In a toy's gearbox this pinion drives one wheel's gear train, and must slip when a child forces the wheels.

- Datum: its outer end face, z pointing inward along the shaft.
- It sits on a 2 mm steel shaft that turns at 1,000 rpm in either direction.
- Mate: 46 teeth, module 0.5, 20 degrees, no shift, from z = 0 to 2.2. Centre distance 14.14 mm, reduction 4.6 to 1.
- Drive: a springy fork fixed on the same shaft. Its two flat jaws are 4.02 mm apart at their tips and about 4.8 mm wide, and reach from z = 14.7 to 3.3. Each can spread by 0.3 mm, and the clutch should then let go at 10 mN m.
- A thrust boss, 3.6 mm across, stands at z = -0.1.
- Grease, no dirt.
- Yearly need: 100,000.

The pinion has to turn with the fork in normal running and turn on the shaft when overloaded. Its bore is therefore 2.1 mm, a running fit, and a hexagon takes the drive.

The hexagon is 4 mm across flats, so two flats lie between the jaws. Across corners it measures 4.62 mm, so each jaw must spread about 0.3 mm to let a corner pass, which is the travel the fork allows. It is 2.6 mm long, with a chamfered end that leads it in.

The ratio gives 10 teeth. A shift of 0.3 module suits the centre distance and strengthens the root, leaving nearly 1 mm of wall over the bore. At slip the teeth carry 10/2.5 = 4 N.

The toothed part is 3.2 mm wide and stops 0.1 mm short of the jaw tips, so boss and jaws keep the pinion in place without a clip. It is moulded in acetal, which slides well on steel.

CAD program (FreeCAD, mm):

```python
"""Clutch pinion. Loose on the cluster shaft, and driven by its hexagon."""

import math

import FreeCAD as App
import Part
from FreeCAD import Vector

LEAD_IN = 0.3
MODULE, PRESSURE, THINNING = 0.5, 20, 0.07
PINION = 10
SHIFT = 0.3
ADDENDUM = 1.2
RUN_D = 2.1


def involute(angle):
    return math.tan(angle) - angle


def polar(length, angle):
    return Vector(length * math.cos(math.radians(angle)), length * math.sin(math.radians(angle)), 0)


PINION_W = 3.2
HEX_AF = 4
HEX_L = 2.6


def flank(teeth, shift, addendum):
    """Radius and half the tooth's angle, from the root to the tip."""
    pitch, alpha = MODULE * teeth / 2, math.radians(PRESSURE)
    base, root, tip = pitch * math.cos(alpha), pitch - MODULE * (1.25 - shift), pitch + MODULE * addendum
    half = (MODULE * (math.pi / 2 + 2 * shift * math.tan(alpha)) - THINNING) / (2 * pitch) + involute(alpha)
    start = max(base, root + 0.1)
    curve = [(r, half - involute(math.acos(base / r))) for r in (start + (tip - start) * t for t in (0, 0.2, 0.55, 1))]
    return [(root, curve[0][1]), *curve]


def line(a, b):
    return Part.LineSegment(a, b).toShape()


def spline(points):
    curve = Part.BSplineCurve()
    curve.interpolate(points)
    return curve.toShape()


def toothed(teeth, profile):
    """A wheel's outline, its first tooth on +x."""
    def spot(k, way, r, half):
        return polar(r, 360 * k / teeth + way * math.degrees(half))

    edges = []
    for k in range(teeth):
        up = [spot(k, -1, *p) for p in profile]
        down = [spot(k, 1, *p) for p in reversed(profile)]
        edges += [line(*up[:2]), spline(up[1:]), line(up[-1], down[0]), spline(down[:-1]), line(*down[-2:])]
        edges.append(line(down[-1], spot(k + 1, -1, *profile[0])))
    return Part.Face(Part.Wire(edges))


def bore(d, length):
    """A through hole with a lead-in at each end."""
    r = (d + LEAD_IN) / 2
    return [
        Part.makeCylinder(d / 2, length),
        Part.makeCone(r, r - LEAD_IN, LEAD_IN),
        Part.makeCone(r, r - LEAD_IN, LEAD_IN, Vector(0, 0, length), Vector(0, 0, -1)),
    ]


wheel = toothed(PINION, flank(PINION, SHIFT, ADDENDUM)).extrude(Vector(0, 0, PINION_W))

corners = [polar(HEX_AF / 2 / math.cos(math.radians(30)), 60 * k) for k in range(6)]
hexagon = Part.Face(Part.makePolygon(corners + corners[:1])).extrude(Vector(0, 0, HEX_L))
hexagon = hexagon.makeChamfer(LEAD_IN, [e for e in hexagon.Edges if e.CenterOfMass.z > HEX_L - 0.001])
hexagon.translate(Vector(0, 0, PINION_W))

pinion = wheel.fuse(hexagon).removeSplitter()
for tool in bore(RUN_D, PINION_W + HEX_L):
    pinion = pinion.cut(tool)

result = pinion
Part.show(result)
```
